At the right end of our aircraft's stabiliser, the tail turns down into a fin, and the boom comes in from the front. One piece has to join the three.

The datum is the leading edge of the stabiliser's end, on its chord plane. The stabiliser is 260 mm deep and 28 thick. Two 10 mm pins stand 24 mm out of it, 44 and 150 mm behind the datum, and at 118 the nose of an electrical plug, 8 mm across and 6 long. The plug's socket, 12 mm across and 18 long, sits in our piece. A thumb screw, M4, locks the front pin from below, 14 mm from the stabiliser's end.

The boom's axis is 110 mm outboard and rises 1.8 degrees aft. Its oval end, 20 wide and 30 high, lies 87 mm behind the datum and 72 below. A 16 mm tube stands 80 mm further out of it.

The fin starts 110 outboard and 102 below, from 85 to 284 mm behind. Its tongue is 10 x 90 mm and 14 high, from 122 mm on.

Loads: 50 N up or down from the stabiliser, 15 N sideways from the fin. 150 a year.

The outside must blend two aerofoils round a bend, and the inside needs sockets in three directions. As one hollow piece that can't be moulded simply, but it can be sintered in nylon.

From the stabiliser it runs 50 mm straight, then bends down on a 60 mm radius to the fin. The skin is 1.0 mm thick. The sockets stand inside it:

- The two pins slide into 10.3 mm holes, 25 deep, in bosses that 1.2 mm webs tie to both skins. The front boss meets the lock screw's seat.
- The boom's end is bonded into an oval collar that laps it by about 50 mm, and its tube into a 16.2 mm socket behind. Together they hold the boom's bending over some 130 mm.
- The fin is bonded to the 2 mm thick end face, whose opening, 10.2 mm wide, takes its tongue.

That opening leads into the hollow, so loose powder comes out there. The plug's hole, 12.2 mm wide, holds the socket of the loom that comes through the boom; it is bonded in.

The model, in CadQuery:

```python
"""Right shoulder. Drawn with x outboard, y forward and z up; the brief's datum lies at (300, -1068, 117).
At the end the piece is turned by -42 degrees about the y axis through the origin, as it lies in the powder."""

import math
import cadquery as cq

BOND = 0.1
CLEAR = {2: 2.4, 2.2: 2.5, 2.9: 3.2, 3: 3.4, 4: 4.5, 5: 5.5, 6: 6.6, 8: 9, 10: 10.5}  # screw: its clearance hole
PRINT_WALL = 1.0
BLUNT = 1.1  # half the thickness of a trailing edge
BOOM_X = 410
CHORD = 380
PIN_D = 10
PIN_LOCK = 14
PLUG_D = 12
BOOM_Z, BOOM_RISE, BOOM_LENGTH = 21, 1.8, 775
BOOM_FRONT, BOOM_REAR = (15, 23), (10, 15)  # half width and half height
SPIGOT_D = 16
SPIGOT_Y = (-855, -735)
TAIL_Z = 117
TAIL_X = 300
TAIL_RISE = 0.052
TAIL_PINS = (-1112, -1218)
TAIL_PLUG = -1186
SHOULDER_R, FIN_TOP = 60, 15
SHOULDER = [(0, -1068, -1328), (50, -1071, -1328), (100, -1083, -1329), (144, -1112, -1335), (186, -1153, -1352)]
FIN_TONGUE = (5, -1280, -1190, 14)  # half thickness, rear, front, height


def block(x0, x1, y0, y1, z0, z1):
    """A box between two corners."""
    return cq.Workplane("XY", origin=(x0, y0, z0)).box(x1 - x0, y1 - y0, z1 - z0, centered=False)


def rod(a, b, d):
    """A cylinder from point a to point b."""
    way = cq.Vector(b) - cq.Vector(a)
    return cq.Workplane(obj=cq.Solid.makeCylinder(d / 2, way.Length, cq.Vector(a), way))


def spot(place, x=0, y=0, z=0):
    return (place * cq.Location((x, y, z))).toTuple()[0]


def steps(a, b, count):
    return [a + (b - a) * k / count for k in range(count + 1)]


def solve(f, lo, hi):
    """Where f changes its sign between lo and hi."""
    rising = f(hi) > f(lo)
    for _ in range(40):
        mid = (lo + hi) / 2
        lo, hi = (lo, mid) if (f(mid) > 0) == rising else (mid, hi)
    return (lo + hi) / 2


def between(rows, at):
    """The row at that first value, on curves through the given rows that never overshoot them."""
    k = min(max(sum(r[0] <= at for r in rows) - 1, 0), len(rows) - 2)
    rate = lambda i, c: (rows[i + 1][c] - rows[i][c]) / (rows[i + 1][0] - rows[i][0])

    def slope(i, c):
        p, q = rate(max(i - 1, 0), c), rate(min(i, len(rows) - 2), c)
        return 2 * p * q / (p + q) if p * q > 0 else 0

    h = rows[k + 1][0] - rows[k][0]
    t = (at - rows[k][0]) / h
    if not 0 <= t <= 1:
        return [rows[k + (t > 1)][c] + rate(k, c) * h * (t - (t > 1)) for c in range(1, len(rows[0]))]
    return [(1 + 2 * t) * (1 - t) ** 2 * rows[k][c] + t * (1 - t) ** 2 * h * slope(k, c) + t * t * (3 - 2 * t) * rows[k + 1][c] + t * t * (t - 1) * h * slope(k + 1, c)
            for c in range(1, len(rows[0]))]


def curve(points):
    return cq.Edge.makeSpline([cq.Vector(p) for p in points], parameters=list(range(len(points))))


def loop(*runs):
    """A closed wire: a spline through each run of points, and a straight line across each gap."""
    edges = []
    for run, after in zip(runs, runs[1:] + runs[:1]):
        edges.append(curve(run))
        end, start = cq.Vector(run[-1]), cq.Vector(after[0])
        if (end - start).Length > 1e-6:
            edges.append(cq.Edge.makeLine(end, start))
    return cq.Wire.assembleEdges(edges)


def thickness(u):
    """The NACA four-digit thickness at a share u of the chord; 1 at its greatest."""
    return 10 * (0.2969 * math.sqrt(u) - 0.126 * u - 0.3516 * u ** 2 + 0.2843 * u ** 3 - 0.1036 * u ** 4)


def foil_point(le, chord, rise, v, depth=0):
    """(y, height) on one face of a section at a depth under it; v runs from 0 at the nose to 1 at the blunt trailing edge."""
    face = lambda w: (le - chord * w * w, chord * rise * thickness(w * w) + BLUNT * w * w)
    (y, z), (y0, z0), (y1, z1) = face(v), face(max(v - 1e-4, 0)), face(v + 1e-4)
    run = math.hypot(y1 - y0, z1 - z0)
    return y - depth * (z1 - z0) / run, (z + depth * (y1 - y0) / run if v else 0)


FOIL_STEPS = [0.5 * s * (1 + s) for s in steps(0, 1, 16)]


def foil(le, chord, rise, depth=0):
    return [foil_point(le, chord, rise, v, depth) for v in FOIL_STEPS]


def foil_wire(plane, le, chord, rises):
    """A whole section on a plane whose x is the aircraft's y."""
    upper, lower = ([plane.toWorldCoords((y, face * z, 0)) for y, z in foil(le, chord, rise)] for face, rise in zip((1, -1), rises))
    return loop(upper[::-1], lower)


def slim_wire(plane, le, chord, rises, wall):
    """The room inside a printed section; nose and trailing edge stay solid."""
    first = math.sqrt(3.5 * wall / chord)
    last = solve(lambda v: sum(foil_point(le, chord, rise, v, wall)[1] for rise in rises) - 1.6, 0.6, 1)
    upper, lower = ([plane.toWorldCoords((y, face * z, 0)) for v in [first + (last - first) * s for s in FOIL_STEPS] for y, z in [foil_point(le, chord, rise, v, wall)]] for face, rise in zip((1, -1), rises))
    return loop(upper[::-1], lower)


SHOULDER_FLAT = BOOM_X - SHOULDER_R - TAIL_X
SHOULDER_RUN = SHOULDER_FLAT + SHOULDER_R * math.pi / 2 + TAIL_Z - SHOULDER_R - FIN_TOP


def shoulder_section(run):
    turn = min(max(run - SHOULDER_FLAT, 0) / SHOULDER_R, math.pi / 2)
    x = TAIL_X + min(run, SHOULDER_FLAT) + SHOULDER_R * math.sin(turn)
    z = TAIL_Z - SHOULDER_R * (1 - math.cos(turn)) - max(run - SHOULDER_FLAT - SHOULDER_R * math.pi / 2, 0)
    le, te = between(SHOULDER, run)
    plane = cq.Plane(origin=(x, 0, z), xDir=(0, 1, 0), normal=(math.cos(turn), 0, -math.sin(turn)))
    return plane, le, le - te, [TAIL_RISE * (1 + 0.12 * turn)] * 2


def boom_arc(y, depth):
    """The right half of a boom's oval; y runs aft from 0."""
    w, h = (a + (b - a) * -y / BOOM_LENGTH - depth for a, b in zip(BOOM_FRONT, BOOM_REAR))
    turns = [(math.cos(math.radians(a)), math.sin(math.radians(a))) for a in steps(-90, 90, 12)]
    return [(w * c * r, y, h * s * r) for c, s in turns for r in [(abs(c) ** 2.3 + abs(s) ** 2.3) ** (-1 / 2.3)]]


SHOULDER_LIE = 42


def boom_body(y0, y1, depth):
    wires = [loop(arc, [(-x, y, z) for x, y, z in arc[::-1]]) for y in (y0, y1) for arc in [boom_arc(y, depth)]]
    return cq.Solid.makeLoft(wires, True)


TAIL_LOCK = (TAIL_X + PIN_LOCK, TAIL_PINS[0], TAIL_Z - 14)

# Shoulder and fin are two pieces, bonded
boom = cq.Location((BOOM_X, -CHORD, BOOM_Z), (1, 0, 0), -BOOM_RISE)
x, (half, rear, front, _) = TAIL_X, FIN_TONGUE

room = cq.Workplane(obj=cq.Solid.makeLoft([slim_wire(*shoulder_section(run), PRINT_WALL) for run in steps(2, SHOULDER_RUN - 2, 14)]))
for y in TAIL_PINS:
    room = room.cut(rod((x, y, TAIL_Z), (x + 26.5, y, TAIL_Z), PIN_D + 3))
    room = room.cut(block(x, x + 26, y - 0.6, y + 0.6, TAIL_Z - 20, TAIL_Z + 20))
room = room.cut(rod((*TAIL_LOCK[:2], TAIL_Z + 20), TAIL_LOCK, 9))
# the tube's socket, and its web to both skins
room = room.cut(rod(spot(boom, y=5 - BOOM_LENGTH), spot(boom, y=SPIGOT_Y[0] + 0.5), SPIGOT_D + 3))
room = room.cut(block(-20, 20, SPIGOT_Y[0] + 2, -700, -0.7, 0.7).val().moved(boom))

part = (
    cq.Workplane(obj=cq.Solid.makeLoft([foil_wire(*shoulder_section(run)) for run in steps(0.1, SHOULDER_RUN, 14)]))
    .cut(room)
    .union(cq.Workplane(obj=boom_body(-724, -BOOM_LENGTH - 2, -1.35).moved(boom)))
    .union(rod(TAIL_LOCK, (*TAIL_LOCK[:2], TAIL_Z - 8), 10))
)
for y in TAIL_PINS:
    part = part.cut(rod((x - 1, y, TAIL_Z), (x + 25, y, TAIL_Z), PIN_D + 0.3))
part = (
    part.cut(rod((x - 1, TAIL_PLUG, TAIL_Z), (x + 5, TAIL_PLUG, TAIL_Z), PLUG_D + 0.2))
    .cut(rod((*TAIL_LOCK[:2], TAIL_LOCK[2] - 1), (*TAIL_LOCK[:2], TAIL_LOCK[2] + 22), CLEAR[4]))
    .cut(boom_body(-690, -BOOM_LENGTH - 0.2, -0.15).moved(boom))
    .cut(rod(spot(boom, y=-BOOM_LENGTH + 5), spot(boom, y=SPIGOT_Y[0]), SPIGOT_D + 0.2))
    .cut(
        block(BOOM_X - half - BOND, BOOM_X + half + BOND, rear - BOND, front + BOND, FIN_TOP - 1, FIN_TOP + 15)
        .edges("|Z")
        .fillet(3)
    )
)

result = part.rotate((0, 0, 0), (0, 1, 0), -SHOULDER_LIE)
```
